Twelve pairs of thermocouple wires leave a vacuum furnace through a port in its side. This flange ends the port's pipe and takes a removable cover.

- The pipe is level, 140 mm outside with a 6 wall, and ends in the flange. The joint face lies 1098 from the vessel's axis.
- The cover follows the 5 inch ASA pattern: 254 outside, 22 thick, eight M16 × 45 screws on a circle of 215.9. The holes straddle the upright and level centre lines.
- The seal is a rubber O-ring, 150 bore and 7 thick. The cover is flat, so the ring has to be housed here.
- The vessel is pumped below 1e-4 mbar, then filled with gas. A relief valve opens at 1.2 bar gauge.
- One person takes the cover off from outside, with nothing to hold behind the flange.
- One per furnace, 12 a year.

The flange must seal against vacuum and against 1.2 bar of gas, and let the cover off with one spanner. It is a ring burnt from S235 plate, which welds readily to the pipe, then turned: 254 outside, 22 thick, bored 140.1 to slip over the pipe.

The O-ring's groove is 5.25 deep, so a 7 mm cord is squeezed by a quarter. Its inner wall is 150 across, the ring's own bore, because vacuum draws the ring inward and needs a wall there to hold it. At 9.8 wide, the groove leaves the squeezed rubber room to spread.

The eight holes are tapped M16, so no nuts are needed. They can go right through, as they lie outside the O-ring and open no path into the vessel. The full 22 mm takes thread. Load is small: 0.12 × π/4 × 157² = 2.3 kN, or 0.3 kN a screw.

The model, in build123d:

```python
"""Sensor flange."""

from build123d import *

FIT = 0.05  # fit-up gap of a welded seam
PORT_D = 508
DUCT_D = 324
DUCT_T = 5
ASA = {
    2: (152, 120.7, 4, 18, 14, 60.3, 4, 70),
    4: (229, 190.5, 8, 18, 20, 114.3, 6, 150),
    5: (254, 215.9, 8, 18, 22, 140, 6, 150),
    6: (279, 241.3, 8, 22, 22, 168, 7, 185),
    8: (343, 298.5, 8, 22, 24, 219, 8, 240),
    12: (483, 431.8, 12, 22, 24, DUCT_D, DUCT_T, 360),
    20: (698.5, 635, 20, 26, 32, PORT_D, 8, 560),
}
CORD = 7  # O-rings of the flanges
ADD = Mode.ADD
CUT = Mode.SUBTRACT


def circle_of(circle, count, on=Pos(), start=0.5):
    """Places on a bolt circle; they straddle the centre lines."""
    return [on * Rot(0, 0, 360 * (k + start) / count) * Pos(circle / 2, 0, 0) for k in range(count)]


def outline(points):
    """A sketch through (u, v) or (u, v, corner radius)."""
    with BuildSketch() as sketch:
        Polygon(*[p[:2] for p in points], align=None)
        for u, v, radius in (p for p in points if len(p) == 3 and p[2]):
            fillet(sketch.vertices().sort_by_distance((u, v, 0))[0], radius)
    return sketch.sketch


def rectangle(u0, u1, v0, v1, r=0):
    return [(u0, v0, r), (u1, v0, r), (u1, v1, r), (u0, v1, r)]


def turned(profile, on=Pos(), mode=ADD, arc=360):
    """Revolves an (r, z) outline or sketch about the place's z."""
    revolve(on * Plane.XZ.location * (outline(profile) if isinstance(profile, list) else profile), Axis.Z.located(on), arc, mode=mode)


def broken(profile, edge):
    """An anticlockwise (r, z) outline with a chamfer on each outer corner."""
    points, out = [Vector(*p) for p in profile], []
    for a, b, c in zip(points[-1:] + points, points, points[1:] + points[:1]):
        corner = edge and b.X > 0 and (b - a).cross(c - b).Z > 0 and min((b - a).length, (c - b).length) > 1.5 * edge
        out += [b + (other - b).normalized() * edge for other in (a, c)] if corner else [b]
    return [(p.X, p.Y) for p in out]


def stepped(start, *steps, bore=0, on=Pos(), mode=ADD, edge=0):
    """A shaft from z = start, in steps of (diameter, up to z), with chamfers of edge."""
    heights = [start] + [z for _, z in steps]
    turned(broken([(bore / 2, start), *[(d / 2, h) for (d, z), z0 in zip(steps, heights) for h in (z0, z)], (bore / 2, heights[-1])], edge), on, mode)


def rod(d, z0, z1, places=Pos(), mode=ADD):
    with Locations(*[place * Pos(0, 0, (z0 + z1) / 2) for place in (places if isinstance(places, list) else [places])]):
        Cylinder(d / 2, abs(z1 - z0), mode=mode)


def drill(d, z0, z1, places=Pos()):
    rod(d, z0, z1, places, CUT)


def tube(d, wall, z0, z1, on=Pos(), mode=ADD):
    turned(rectangle(d / 2 - wall, d / 2, z0, z1), on, mode)


def groove(bore, on=Pos(), cord=CORD):
    """An O-ring's groove in the face z = 0: the ring lies on its inner wall, and a quarter of the cord is squeezed."""
    tube(bore + 2.8 * cord, 1.4 * cord, -0.75 * cord, 0.75 * cord, on, CUT)


size = 5
sealed = True
bore = None
tapped = True
reversed_bolts = ()

outside, circle, count, hole, thick, pipe, _, seal = ASA[size]
with BuildPart() as piece:
    stepped(0, (outside, thick), bore=bore or pipe + 2 * FIT)
    for k, place in enumerate(circle_of(circle, count)):
        drill(hole - 2 * (tapped != (k in reversed_bolts)), 0, thick, place)
    if sealed:
        groove(seal)

result = piece.part
```
